- Holds two motor speed controllers in the nose bay of a multirotor's side truss.
- Datum: rear face of the truss's end post, at the height of the gap between the controllers; x aft, z up.
- Controllers: 0.46 kg each, one above the other, their flanks flush with the truss's outer face. Each has four M4 threads, 7.5 mm deep, at x = 71 and 117. The upper one's are at z = 11 and 29, the lower one's at −11 and −29.
- Top rail, 30 mm deep: centre line at z = 66 where x = 54, and at 70 where x = 124.
- Lower rail, 20 mm deep: at −61 and −63.
- Three motor leads, 19 mm across as a bundle, leave each controller forward and pass out between this part and the post.
- Landing: 3 g. Open air.
- Yearly need: four.

The load is small: two controllers at 3 g weigh 27 N. What shapes the part is reach. Rails and controllers share one outer plane, so a flat plate touches them all and needs no brackets.

I cut it by laser from 2 mm 6061-T6, 88 × 151 mm. Four blind rivets in 4.1 mm holes fix it to the rails, at x = 54 and 124. Eight 4.5 mm holes take the M4 screws. With 2 mm of plate, a screw 8 mm long has 6 mm of thread and stops short of the bottom.

The front edge lies 9 mm ahead of the first rivets, at x = 45. That leaves a 45 mm opening to the post for lead bundles of 19. The screws go in from outside, so a controller can be taken off without drilling out a rivet.

The part in build123d (millimetres):

```python
"""Front side plate, laid out on the left truss; turned over, the same plate fits the right one.

The plate's origin is its upper rear rivet, at x = 124 and z = 70 from the brief's datum; x points aft, y up and z outboard.
The layout before it is in the craft's own coordinates, where that datum lies at x = -855, z = 397.
"""

import math
from dataclasses import dataclass, field
from build123d import *

ROTOR_X, ROTOR_Y = 900, 750
FRONT_Z, REAR_Z = 380, 520  # middles of the beams
BEAM_W, BEAM_H, BEAM_LENGTH = 40, 60, 1570
BEAM_WALL = 2  # a pair of motors rocks on it at 51 to 57 Hz, a quarter under the hover's 75; full thrust gives 61 MPa
PACKER_T = 5
BEAM_GAP = 2
END_X = ROTOR_X + BEAM_W / 2
ROTOR_TABLE = [(-1, -1, 1, -42), (-1, -1, -1, 0), (-1, 1, 1, 5), (-1, 1, -1, 5), (1, -1, 1, 48), (1, -1, -1, 0), (1, 1, 1, 27), (1, 1, -1, 60)]
RAIL = (20, 30, 2)
TUBE = (20, 20, 2)
BOX = (30, 30, 2)
HALF, RAIL_HALF = TUBE[0] / 2, RAIL[1] / 2
SIDE_Y = 215  # middle plane of each side truss
INNER_Y, OUTER_Y = SIDE_Y - HALF, SIDE_Y + HALF
TOP_Z, TOP_ANGLE = 512, 3.5  # top rail at x = 0
LOW_Z, LOW_ANGLE = 315, -1.5  # lower rail at x = 0
KNEE_X, TAIL_ANGLE = 580, 23.5  # where the tail rail starts to rise
END_POST_X = ROTOR_X - BEAM_W / 2 - PACKER_T - HALF
LEG_POST_X = -555
MAST_POST_X = 565
NEAR_ROW, FAR_ROW = BEAM_H / 2 + BEAM_GAP + HALF, 77  # rivet rows of the end cross tubes, from the beam's middle
GUSSET_T = 2
GUSSET_EDGE = 9
BEAM_GUSSET_T = 3
BEAM_GUSSET_TUBE_Y, BEAM_GUSSET_BEAM_Y, BEAM_BOLT_Z = (166, 188), (140, 258), 13
RIVET_HOLE = 4.1
CLEAR = {3: 3.4, 4: 4.5, 5: 5.5, 6: 6.6, 8: 9}
SLEEVE_D = {6: 10, 8: 12}
SLEEVE_PLAY = 0.2
SADDLE_WALL = 5
SADDLE_BOLT_Y, SADDLE_BOLT_DOWN = 22, 20  # from the motor's axis and from its seat
MOTOR_H = 70
ADAPTER_H = 37
HUB_H = 30
ESC_W = 77
ESC_X, ESC_FRONT_Z, ESC_REAR_Z, ESC_TAIL_X, ESC_TAIL_LIFT = 730, (421, 373), 505, 738, 36
ESC_SCREWS = [(x, z) for x in (8, 54) for z in (-13, 5)]
ESC_PLATE_X = (731, 801)  # its rivet rows
PACK_PITCH = 98
PACK_ROW_X = (-450, 435)
TRAY_T = 2
TRAY_DROP = 14
PAD_T = 3
LANES, LANE_Y, DRIVE_PORT_X, RADIO_PORT_Y = "AB", 22, (32, 16), 46
PORTS = {f"J{n}": ((0, side), end * DRIVE_PORT_X[deck < 0], [f"PWM{n}", "GND", f"TLM{n}", f"MAIN{n}", "GND", f"CELLS{n}"]) for n, (end, side, deck, _) in enumerate(ROTOR_TABLE, 1)}
for k, (lane, side, shown) in enumerate(zip(LANES, (-1, 1), (["AUX_A", "WARN", "AUX_A", "ARMED"], ["AUX_B", "GND", "SHOW_TX", "SHOW_RX"]))):
    PORTS[f"J{9 + k}"] = (0, side), 0, [f"BAT_{lane}", "GND"]
    PORTS[f"J{11 + k}"] = (1, 0), side * LANE_Y, [f"KEY_{lane}", f"ON_{lane}"]
    PORTS[f"J{13 + k}"] = (-1, 0), side * LANE_Y, [f"HALL_{lane}", "GND", f"YAW_{lane}", f"LIFT_{lane}", f"HALL_{lane}", "GND", f"ROLL_{lane}", f"PITCH_{lane}", f"STOP_{lane}", "GND", *shown]
PORTS["J15"] = (-1, 0), RADIO_PORT_Y, ["RADIO", "TX", "RX", "GND"]
X, Y, Z = Vector(1, 0, 0), Vector(0, 1, 0), Vector(0, 0, 1)
SIDES = (-1, 1)


def slant(angle):
    """The direction that rises aft by this angle."""
    return Vector(math.cos(math.radians(angle)), 0, math.sin(math.radians(angle)))


def at_y(point, y):
    return Vector(point.X, y, point.Z)


def head(point, out):
    """The place of a fastener whose head bears at this point."""
    return Plane(point, z_dir=out)


def shifted(plane, x=0, y=0, z=0, turn=0):
    return Plane(plane.location * Location((x, y, z), (0, 0, turn)))


@dataclass(eq=False)
class Member:
    """A straight tube between two points. cuts are the normals of the faces that its ends butt against."""

    start: Vector
    end: Vector
    section: tuple
    side: Vector
    cuts: tuple = (None, None)
    holes: list = field(default_factory=list)
    sleeves: list = field(default_factory=list)

    def __post_init__(self):
        self.length = (self.end - self.start).length
        self.axis = (self.end - self.start).normalized()
        self.plane = Plane(self.start, self.side - self.axis * self.side.dot(self.axis), self.axis)

    def at(self, distance):
        """A point of the centre line, from the start, or from the end if negative."""
        return (self.start if distance >= 0 else self.end) + self.axis * distance

    def where(self, way, value):
        """The point of the centre line that has this x, y or z."""
        return self.start + self.axis * ((value - self.start.dot(way)) / self.axis.dot(way))

    def own(self, direction):
        return Vector(direction.dot(self.plane.x_dir), direction.dot(self.plane.y_dir), direction.dot(self.axis))

    def drill(self, point, out, diameter, through=False):
        """A hole in the wall that faces out, in line with a point inside. Gives the hole's mouth."""
        way = self.own(out)
        size = self.section[0] if abs(way.X) > 0.5 else self.section[1] or self.section[0]
        mouth = point + out * (size / 2 - (point - self.start).dot(out))
        self.holes.append((self.own(mouth - self.start), -way, diameter, size + 3 if through else self.section[2] + 4))
        return mouth

    def rivet(self, point, out, sheet):
        return head(self.drill(point, out, RIVET_HOLE) + out * sheet, out)

    def pin(self, point, out, size):
        return head(self.drill(point, out, CLEAR[size], through=True), out)

    def bolt(self, point, out, size, stack=0):
        """A bolt in a sleeve, which passes the near wall and stands on the inside of the far one."""
        self.drill(point, -out, CLEAR[size])
        self.sleeves.append(head(self.drill(point, out, SLEEVE_D[size] + SLEEVE_PLAY), out))
        return self.sleeves[-1].offset(stack)


def rail_line(x0, z0, angle):
    """Points along a rail of the left truss: on its centre line, or on a face so far above it."""
    way = slant(angle)
    return lambda x, above=0: Vector(x, -SIDE_Y, z0 + ((x - x0) * way.Z + above) / way.X)


def cross_tube(x, z, section=TUBE, angle=0):
    return Member(Vector(x, -INNER_Y, z), Vector(x, INNER_Y, z), section, slant(angle))


top, low = rail_line(0, TOP_Z, TOP_ANGLE), rail_line(0, LOW_Z, LOW_ANGLE)
tail = rail_line(KNEE_X, low(KNEE_X).Z, TAIL_ANGLE)
TOP_UP, LOW_UP, TAIL_UP, KNEE_MITRE = slant(TOP_ANGLE + 90), slant(LOW_ANGLE + 90), slant(TAIL_ANGLE + 90), slant((LOW_ANGLE + TAIL_ANGLE) / 2)
TOP_RAIL = Member(top(-END_X), top(END_X), RAIL, Y, (X, X))
LOWER_RAIL = Member(low(-END_X), low(KNEE_X), TUBE, Y, (X, KNEE_MITRE))
NOSE_POST, LEG_POST, MAST_POST = (Member(low(x, HALF), top(x, -RAIL_HALF), TUBE, Y, (LOW_UP, TOP_UP)) for x in (-END_POST_X, LEG_POST_X, MAST_POST_X))
TAIL_POST = Member(tail(END_POST_X, HALF), top(END_POST_X, -RAIL_HALF), TUBE, Y, (TAIL_UP, TOP_UP))
NOSE_TUBE = cross_tube(-END_X + RAIL_HALF, FRONT_Z + FAR_ROW, BOX)
CHIN_TUBE = cross_tube(-END_X + HALF, FRONT_Z - NEAR_ROW)
TAIL_TUBE = cross_tube(END_X - RAIL_HALF, REAR_Z + BEAM_H / 2 + BEAM_GAP + RAIL_HALF, BOX)
KEEL_TUBE = cross_tube(END_X - HALF, REAR_Z - FAR_ROW, angle=180)  # the chin tube, turned round


class Gusset:
    """A plate round its rivets, which are given as (member, points of its centre line)."""

    def __init__(self, *rows):
        self.rivets = [member.rivet(point, -Y, GUSSET_T) for member, points in rows for point in points]
        self.plane = Plane(self.rivets[0].origin + Y * GUSSET_T / 2, X, -Y)


def rail_row(rail, x, *steps):
    return rail, [rail.where(X, x + step) for step in steps]


FRONT_PLATE = Gusset(rail_row(TOP_RAIL, 0, *(-x for x in ESC_PLATE_X)), rail_row(LOWER_RAIL, 0, *(-x for x in ESC_PLATE_X)))
END_FRAMES = [Plane((-END_X, 0, FRONT_Z), -Y, -X), Plane((END_X, 0, REAR_Z), -Y, X)]
BEAMS = [Member(Vector(end * ROTOR_X, -BEAM_LENGTH / 2, z), Vector(end * ROTOR_X, BEAM_LENGTH / 2, z), (BEAM_W, BEAM_H, BEAM_WALL), X * end) for end, z in zip(SIDES, (FRONT_Z, REAR_Z))]
BEAM_BOLTS, BEAM_RIVETS = [], []
for frame, beam, post, near, far in zip(END_FRAMES, BEAMS, (NOSE_POST, TAIL_POST), (CHIN_TUBE, TAIL_TUBE), (NOSE_TUBE, KEEL_TUBE)):
    for side in SIDES:
        post.bolt(frame.from_local_coords((SIDE_Y, side * BEAM_BOLT_Z)), frame.z_dir, 6)
        BEAM_BOLTS += [beam.bolt(frame.from_local_coords((side * SIDE_Y, k * BEAM_BOLT_Z)), frame.z_dir, 6, BEAM_GUSSET_T) for k in SIDES]
        BEAM_RIVETS += [beam.rivet(frame.from_local_coords((side * y, k * BEAM_BOLT_Z)), frame.z_dir, BEAM_GUSSET_T) for y in BEAM_GUSSET_BEAM_Y for k in SIDES]
        BEAM_RIVETS += [tube.rivet(frame.from_local_coords((side * y, row)), frame.z_dir, BEAM_GUSSET_T) for tube, row in ((near, -NEAR_ROW), (far, FAR_ROW)) for y in BEAM_GUSSET_TUBE_Y]
TRAYS = [Plane(at_y(low(x), 0) - Z * TRAY_DROP, X * end, Z) for end, x in zip(SIDES, PACK_ROW_X)]


class Rotor:
    """One of the eight drives: pack, speed controller, motor and propeller."""

    def __init__(self, number, end, side, deck, angle):
        self.number, self.end, self.side, self.deck = number, end, side, deck
        station, flank, level = ("front", "rear")[end > 0], ("left", "right")[side > 0], ("lower", "upper")[deck > 0]
        self.corner, self.berth, self.name = f"{station} {flank}", f"{station} {level}", f"{station} {flank} {level}"
        self.hand = -end * side * deck  # 1 turns anticlockwise, seen from above
        self.beam = BEAMS[end > 0]
        self.saddle = Plane(at_y(self.beam.start, side * ROTOR_Y) + Z * deck * (BEAM_H / 2 + SADDLE_WALL), X, Z * deck)
        self.stator = Plane(self.saddle.origin, -Y * side, Z * deck)  # the sockets face inboard
        self.bell = Plane(self.saddle.origin, X.rotate(Axis.Z, angle), Z * deck)
        self.adapter = self.bell.offset(MOTOR_H)
        self.crush_plate = self.adapter.offset(ADAPTER_H + HUB_H)
        self.propeller = Plane(self.adapter.offset(ADAPTER_H + HUB_H / 2).origin, self.bell.x_dir, Z)
        self.bolts = [self.beam.bolt(self.saddle.from_local_coords((0, k * SADDLE_BOLT_Y, -SADDLE_BOLT_DOWN)), X * end, 6, SADDLE_WALL) for k in SIDES]
        self.pack = shifted(TRAYS[end > 0], y=end * side * PACK_PITCH * (1 + deck / 2), z=TRAY_T + PAD_T)
        y = side * (OUTER_Y - ESC_W / 2)
        if end > 0 and deck < 0:
            self.esc = Plane(at_y(tail(ESC_TAIL_X, ESC_TAIL_LIFT), y), slant(TAIL_ANGLE), TAIL_UP)
        else:  # the front pair stand floor to floor, so that the fins of both are in the open
            self.esc = Plane((end * ESC_X, y, ESC_REAR_Z if end > 0 else ESC_FRONT_Z[deck < 0]), X * end, Z * deck)
        self.esc_screws = [head(at_y(self.esc.from_local_coords((x, 0, z)), side * (OUTER_Y + GUSSET_T)), Y * side) for x, z in ESC_SCREWS]


ROTORS = [Rotor(number, *row) for number, row in enumerate(ROTOR_TABLE, 1)]


def hull(points):
    chain = []
    for run in (sorted(points), sorted(points, reverse=True)):
        half = []
        for point in map(Vector, run):
            while len(half) > 1 and (half[-1] - half[-2]).cross(point - half[-1]).Z < 1:
                half.pop()
            half.append(point)
        chain += half[:-1]
    return chain


def plate(shape, thickness, holes=()):
    """A flat piece about z = 0; holes are (x, y, diameter)."""
    with BuildPart() as flat:
        extrude(shape, thickness / 2, both=True)
        for x, y, diameter in holes:
            with Locations((x, y)):
                Hole(diameter / 2)
    return flat.part


def sized(points, diameter):
    return [(x, y, diameter) for x, y in points]


def seen_from(plane, heads):
    return [tuple(plane.to_local_coords(p.origin))[:2] for p in heads]


gusset = FRONT_PLATE
bolts = [s for r in ROTORS if r.corner == "front left" for s in r.esc_screws]
size = 4

spots = seen_from(gusset.plane, gusset.rivets)
with BuildSketch() as shape:
    Polygon(*hull(spots), align=None)
    offset(amount=GUSSET_EDGE)

result = plate(shape.sketch, GUSSET_T, sized(spots, RIVET_HOLE) + sized(seen_from(gusset.plane, bolts), CLEAR.get(size)))
```
